A service hatch near a loudspeaker must not buzz against the thin plastic wall it is screwed to. Design what goes between them. The datum is the hatch's centre.
- Hatch: flat, 280 x 410 mm, corner radius 24 mm, of 5 mm ABS.
- Wall: flat, with an opening of 236 x 367.8 mm, corner radius 12 mm.
- Four rivet nuts in the wall at x = ±129, y = ±150 mm. Their heads are 9 mm across and stand 1 mm proud; the hatch is drawn down onto them.
- Nothing may show outside the hatch or hang into the opening.
- The hatch is vented, so no seal against air or water is asked.
- A thumb may press the hatch with 100 N.
- Indoors, 15 to 35 °C; two a year.

The rivet heads fix the gap at 1 mm. A foam 1.5 mm thick is therefore squeezed by a third at the screws. Soft open-cell foam then presses with about 0.004 N/mm², or 100 N over its 24 700 mm². That bows the hatch out by a few tenths of a millimetre between its screws, but the foam stays squeezed there and keeps it from touching the wall. Closed-cell foam presses some ten times as hard, and would bow the hatch until hardly any squeeze was left midway. The screws clamp against the steel heads, so the foam can't be crushed by overtightening.

It is soft open-cell polyurethane foam with adhesive on one side, cut as a single frame without a die. One piece keeps its shape while it is being placed, and has no joints to peel.

The outside is 278 x 408 mm, 1 mm short of the hatch's edge, and the inside 238 x 370 mm, 1 mm back from the opening at the sides and 1.1 mm at top and bottom. That leaves a band 20 mm wide at the sides and 19 mm at top and bottom. The four 10 mm holes clear the rivet heads by 0.5 mm and still have 5 mm of foam on both sides.

An inside only 368 mm high, with the same band all round, would be just 0.1 mm back at top and bottom, and foam placed by hand would hang into the opening there.

CAD program (build123d, mm):

```python
"""Hatch gasket."""

from build123d import *

HATCH_W = 280
HATCH_H = 410
HATCH_R = 24
LIP = 22
HATCH_SCREWS = [(x, y) for x in (-129, 129) for y in (-150, 150)]
HATCH_FOAM_T = 1.5

with BuildPart() as gasket:
    with BuildSketch():
        RectangleRounded(HATCH_W - 2, HATCH_H - 2, HATCH_R - 1)
        RectangleRounded(HATCH_W - 2 * LIP + 2, HATCH_H - 2 * LIP + 4, HATCH_R / 2, mode=Mode.SUBTRACT)  # the wall's opening is 367.8 high
        with Locations(*HATCH_SCREWS):
            Circle(5, mode=Mode.SUBTRACT)
    extrude(amount=HATCH_FOAM_T)

result = gasket.part
```
